The last link of a robot's wrist tilts ±120° in a fork and carries the tool's reducer. Datum: where the tilt axis (across) and tool axis (ahead) cross.

The fork is 62 mm wide inside, and its bottom lies 48 behind. Its cheeks have a radius of 50. At its bottom the fork is 66.5 high, half above the datum and half below, and draft puts that edge 49 behind.

On the right, the tilt reducer's output ends 18.5 from the middle: 50 across, seven M5 threads on a 40 mm circle and a 4 mm dowel hole. Its 70 mm body ends at 22.5. On the left, a fixed 50 mm journal takes a 50 × 65 × 7 bearing at 15 to 22 and a 5 mm seal.

Ahead, the tool reducer seats at 92: 90 flange, 70 body reaching 24 back, eight M4 on 79. Its input shaft has 15 × 28 × 7 bearings at 35 and 57. Two M4 at 73 and 87 hold a pointer, 14 wide, on a flat 46 to the right: it marks the tool axis's zero. The tilt's zero mark is a 3 mm drilled point on top, 21 to the left, beside one on the cheek.

Tilt torque peaks at 96 N m. Gears inside run in grease; outside is grit and spray. Weight here loads every joint. 400 a year.

Weight at the arm's end counts, so this is A356, sand-cast, brought to T6 and then milled.

A drum of 90 mm across and 56 wide turns in the fork with 3 mm of air on each side and behind. A 44 mm neck leaves the fork, and widens to a 90 mm nose only beyond the cheeks, to match the tool reducer's flange. The full tilt sets the neck's size: at 120° the edge of the fork's bottom comes to 25.7 mm from the tool axis, where the fillet of a 50 mm neck would reach 25.4. That would leave 0.3 mm between two raw castings, each of which can be 1 mm out. The 44 mm neck has 2.7 mm of air there, and over 7 mm of wall round the input bearings.

The tilt reducer is centred in a 50 mm recess, 3 deep, against a floor 5.5 mm thick. Seven M5 hold by friction: 7 × 6 kN × 0.15 × 0.02 m = 126 N m, above the peak of 96. They are reached from the left through a 56 mm bore, before the journal goes in. The bearing and its seal share a 65 mm seat there.

Both input bearings sit in one 28 mm bore, cut from the nose with the reducer's pilot, so they line up. A circlip groove lies ahead of them. M8 × 1 threads above and below let grease in and out.

The model, in build123d:

```python
"""Tilt housing."""

import math
from collections import defaultdict, namedtuple
from functools import cache
from build123d import *

DRAFT = 1.5
LEAD_IN = 0.5
CLEARANCE = {3: 3.4, 4: 4.5, 5: 5.5, 6: 6.6, 8: 9, 10: 11, 12: 13.5, 20: 22}
BEARINGS = {"6800": (10, 19, 5), "6802": (15, 24, 5), "6805": (25, 37, 7), "6806": (30, 42, 7), "6810": (50, 65, 7), "6816": (80, 100, 10), "6901": (12, 24, 6), "6902": (15, 28, 7)}
TIGHT_OUTSIDE = ("6810", "6901")
RING_GRIP = {size: 0.01 if d < 50 else 0.02 for size, (d, _, _) in BEARINGS.items()}
SEAT = {size: od - RING_GRIP[size] if size in TIGHT_OUTSIDE else od for size, (_, od, _) in BEARINGS.items()}  # N7, or H7
Clip = namedtuple("Clip", "seat groove t width band lug eye gap", defaults=(0, 0, 0, 0))  # DIN 471 and 472
BORE_CLIP = {19: Clip(19, 20, 1, 1.1, 2.2, 4.1, 2, 5), 28: Clip(28, 29.4, 1.2, 1.3, 2.9, 4.8, 2, 5.4), 37: Clip(37, 39, 1.5, 1.6, 3.6, 5.5, 2.5, 6.8)}
PLUG_M = 8
MARK_D, MARK_DEPTH = 3, 3  # zero marks, a pair across each joint: they tell the motor's turn, and its encoder gives the rest


class Ring(namedtuple("Ring", "m pcd count start skip", defaults=(0, ()))):
    """A bolt circle: thread, pitch circle, places, first angle and the places left out."""

    @property
    def points(self):
        return [polar(self.pcd / 2, self.start + 360 * k / self.count) for k in range(self.count) if k not in self.skip]


def polar(r, angle):
    return r * math.cos(math.radians(angle)), r * math.sin(math.radians(angle))


Reducer = namedtuple("Reducer", "name ratio od flange body back front out_d out_z case_bolts out_bolts bore input_d input_z kg")
REDUCER = {
    1: Reducer("hollow cycloidal reducer 330 x 85, 35 to 1, 1960 N m, bore 76", 35, 330, 46, 250, 15, 59, 200, 70, Ring(12, 302, 24, 7.5, (0, 1, 4, 5, 6, 7, 22, 23)), Ring(12, 160, 12, 15), 76, 104, -27, 36),
    2: Reducer("cycloidal reducer 238 x 84, 156 to 1, 1600 N m", 156, 238, 24, 200, 22, 52, 160, 62, Ring(8, 220, 16, 11.25), Ring(12, 125, 12, 15), 0, 38, -34, 19),
    3: Reducer("cycloidal reducer 159 x 64, 141 to 1, 412 N m", 141, 159, 18, 130, 23, 33, 110, 41, Ring(6, 145, 16, 11.25), Ring(10, 80, 9, 10), 0, 30, -40, 6.3),
    4: Reducer("strain wave reducer, hollow-shaft gearhead 32 with flanged input, 50 to 1, 76 N m, 36 through", 50, 147, 11, 115, 32.5, 21, 97, 25, Ring(5, 132, 12, 15), Ring(5, 72, 12, 15), 36, 56, -40.5, 3.2),
    5: Reducer("strain wave reducer, closed high-torque cup unit 20, 88 x 44.5, with cross-roller output bearing and sealed input shaft on two ball bearings, 80 to 1, 44 N m", 80, 88, 8, 70, 0, 40.5, 50, 44.5,
               Ring(4, 79, 8, 22.5), Ring(5, 40, 8, 0, (0,)), 0, 15, -9.5, 1.2),
    6: Reducer("strain wave reducer, high-torque cup unit 20, 90 x 38, with cross-roller output bearing and loose keyed wave generator, 50 to 1, 33 N m", 50, 90, 11, 70, 24, 11, 50, 14,
               Ring(4, 79, 8, 22.5), Ring(5, 30, 8, 22.5), 12, 19, -24, 0.95),
}
INDEX_W = 14
INDEX_SCREWS = (-7, 7)
CHEEK_Y = {5: 63, 6: 54}  # the right cheek is the thicker, for it holds reducer 5
RECESS = 3
TILT_MARK = (0, 21)
TILT_R, TILT_Y, TILT_NECK_R, TILT_CONE, NOSE_R, NOSE_X = 45, 28, 22, (54, 70), 45, 92  # at full tilt the neck clears the edge of the fork's bottom by 2.7
TILT_ROOM = 56
TILT_FLOOR = -13
TILT_WELL = 72
SUPPORT_Y = 15
OUTPUT_5_Y = REDUCER[5].out_z - CHEEK_Y[5]
NOSE_BEARINGS = (35, 57)
NOSE_BORE = 25
INDEX_6_X, INDEX_6_Y = 80, -46
OUTPUT_DOWEL, OUTPUT_DOWEL_AT = (4, 10), {5: (20, 0), 6: (21, 0)}  # clock the tilting housing and the flange on their reducers
UP, DOWN = (Align.CENTER, Align.CENTER, Align.MIN), (Align.CENTER, Align.CENTER, Align.MAX)


def top(z, x=0, y=0):
    return Plane((x, y, z), (1, 0, 0), (0, 0, 1))


def under(z, x=0, y=0):
    """A plane that looks down; its points are (x, -y)."""
    return Plane((x, y, z), (1, 0, 0), (0, 0, -1))


def front(x, y=0, z=0):
    """A plane that looks along +X; its points are (y, z)."""
    return Plane((x, y, z), (0, 1, 0), (1, 0, 0))


def right(y, x=0, z=0):
    """A plane that looks along -Y; its points are (x, z)."""
    return Plane((x, y, z), (1, 0, 0), (0, -1, 0))


def left(y, x=0, z=0):
    """A plane that looks along +Y; its points are (x, -z)."""
    return Plane((x, y, z), (1, 0, 0), (0, 1, 0))


def outline(points):
    """A closed outline through corners (u, v) or (u, v, radius)."""
    edges, ends = [], []
    for k, corner in enumerate(points):
        at, before, after = (Vector(*p[:2]) for p in (corner, points[k - 1], points[(k + 1) % len(points)]))
        a, b = (before - at).normalized(), (after - at).normalized()
        if len(corner) == 2:
            ends.append((at, at))
            continue
        half = math.acos(a.dot(b)) / 2
        ends.append((at + a * (corner[2] / math.tan(half)), at + b * (corner[2] / math.tan(half))))
        edges.append(Edge.make_three_point_arc(ends[-1][0], at + (a + b).normalized() * (corner[2] / math.sin(half) - corner[2]), ends[-1][1]))
    edges += [Edge.make_line(a[1], b[0]) for a, b in zip(ends, ends[1:] + ends[:1]) if (a[1] - b[0]).length > 1e-6]
    face = Face(Wire(edges))
    return face if face.normal_at().Z > 0 else -face


def oblong(u0, u1, v0, v1, radius):
    return outline([(u0, v0, radius), (u1, v0, radius), (u1, v1, radius), (u0, v1, radius)])


def turn(points, plane=Plane.XY, mode=Mode.ADD):
    """Revolves an outline of (radius, height) about the plane's normal."""
    return revolve(plane * (Plane.XZ * outline(points)), Axis(plane.origin, plane.z_dir), mode=mode)


def rise(face, plane, height, edge=0, taper=DRAFT, mode=Mode.ADD):
    """Raises an outline from the plane with draft, and rounds its top edge."""
    solid = Solid.extrude_taper(face, (0, 0, height), taper)
    if edge:
        solid = solid.fillet(edge, solid.faces().sort_by(Axis.Z)[-1].edges())
    return add(plane * solid, mode=mode)


def holes(plane, points, d, depth, mode=Mode.SUBTRACT):
    with Locations(plane):
        with Locations(*points):
            Cylinder(d / 2, depth, align=DOWN, mode=mode)


def tapped(plane, points, m, depth=None):
    holes(plane, points, m, depth or 2 * m + 2)


def bore(plane, d, depth, lead=LEAD_IN, over=0):
    """A seat with its lead-in; over clears what stands above the plane."""
    mouth = [(d / 2 + lead, over), (0, over)] if over else [(0, 0)]
    turn([(0, -depth), (d / 2, -depth), (d / 2, -lead), (d / 2 + lead, 0), *mouth], plane, Mode.SUBTRACT)


def drilled(plane, d, depth):
    """A hole that ends in the drill's point."""
    turn([(0, -depth), (d / 2, 0.3 * d - depth), (d / 2, 1), (0, 1)], plane, Mode.SUBTRACT)


def mark(plane, at=(0, 0)):
    """A zero mark, drilled into the surface that lies in the plane."""
    drilled(Plane(plane.from_local_coords((*at, 0)), plane.x_dir, plane.z_dir), MARK_D, MARK_DEPTH)


def blend(part, radius, where=lambda at: True):
    """Rounds a casting's inside corners."""
    beside = defaultdict(list)
    for face in part.faces():
        for edge in face.edges():
            beside[edge].append(face)

    def hollow(at, faces):
        a, b = (face.normal_at(at) for face in faces)
        return a.dot(b) < 0.98 and part.is_inside(at + (a - b).normalized() * 0.3)
    fillet([edge for edge, faces in beside.items() if len(faces) == 2 and where(edge @ 0.5) and hollow(edge @ 0.5, faces)], radius)


def groove(clip, z, plane=Plane.XY):
    """The groove of a circlip or an O-ring, from z upward."""
    mouth = 2 * clip.seat - clip.groove
    turn([(d / 2, h) for d, h in ((mouth, z), (clip.groove, z), (clip.groove, z + clip.width), (mouth, z + clip.width))], plane, Mode.SUBTRACT)


@cache
def tilt_skin():
    with BuildPart() as skin:
        turn([(0, -TILT_Y), (TILT_R - 2, -TILT_Y), (TILT_R, 2.5 - TILT_Y, 2), (TILT_R, TILT_Y - 2.5, 2), (TILT_R - 2, TILT_Y), (0, TILT_Y)], left(0))
        turn([(0, 0), (TILT_NECK_R - 1, 0), (TILT_NECK_R, TILT_CONE[0], 6), (NOSE_R, TILT_CONE[1], 6), (NOSE_R, NOSE_X), (0, NOSE_X)], front(0))
        blend(skin.part, 6)
        for plane, way in ((top(0), 1), (under(0), -1)):  # pad of the zero mark
            rise(oblong(TILT_CONE[1] - 3, NOSE_X - 0.5, *sorted((way * (INDEX_6_Y - 1), -way * TILT_NECK_R)), 3), plane, INDEX_W / 2 + 1, taper=5)
    return skin.part


NOSE_CLIP_X = NOSE_BEARINGS[1] + BEARINGS["6902"][2]

unit, seat = REDUCER[6], SEAT["6902"]
with BuildPart() as housing:
    add(tilt_skin())
    bore(left(TILT_Y), SEAT["6810"], TILT_Y - SUPPORT_Y)
    holes(left(TILT_Y), [(0, 0)], TILT_ROOM, TILT_Y - TILT_FLOOR)
    bore(right(-TILT_Y), TILT_WELL, TILT_Y + OUTPUT_5_Y - RECESS)
    bore(right(OUTPUT_5_Y - RECESS), REDUCER[5].out_d, RECESS)
    holes(left(TILT_FLOOR), [OUTPUT_DOWEL_AT[5]], OUTPUT_DOWEL[0], TILT_FLOOR - OUTPUT_5_Y)
    holes(left(TILT_FLOOR), REDUCER[5].out_bolts.points, CLEARANCE[REDUCER[5].out_bolts.m], TILT_FLOOR - OUTPUT_5_Y)
    bore(front(NOSE_X), unit.body, unit.back)
    bore(front(NOSE_X - unit.back), seat, NOSE_X - unit.back - NOSE_BEARINGS[0], 0.3)
    groove(BORE_CLIP[seat], NOSE_CLIP_X, front(0))
    holes(front(NOSE_X), [(0, 0)], NOSE_BORE, NOSE_X)
    tapped(front(NOSE_X), unit.case_bolts.points, unit.case_bolts.m, 12)
    tapped(top(TILT_R), [(0, 0)], PLUG_M, 2 * TILT_R)
    mark(top(TILT_R), TILT_MARK)
    with Locations(right(INDEX_6_Y, NOSE_X)):  # flat of the zero mark
        Box(80, 50, 10, align=UP, mode=Mode.SUBTRACT)
    tapped(right(INDEX_6_Y, INDEX_6_X), [(x, 0) for x in INDEX_SCREWS], 4, 6)

result = housing.part
```
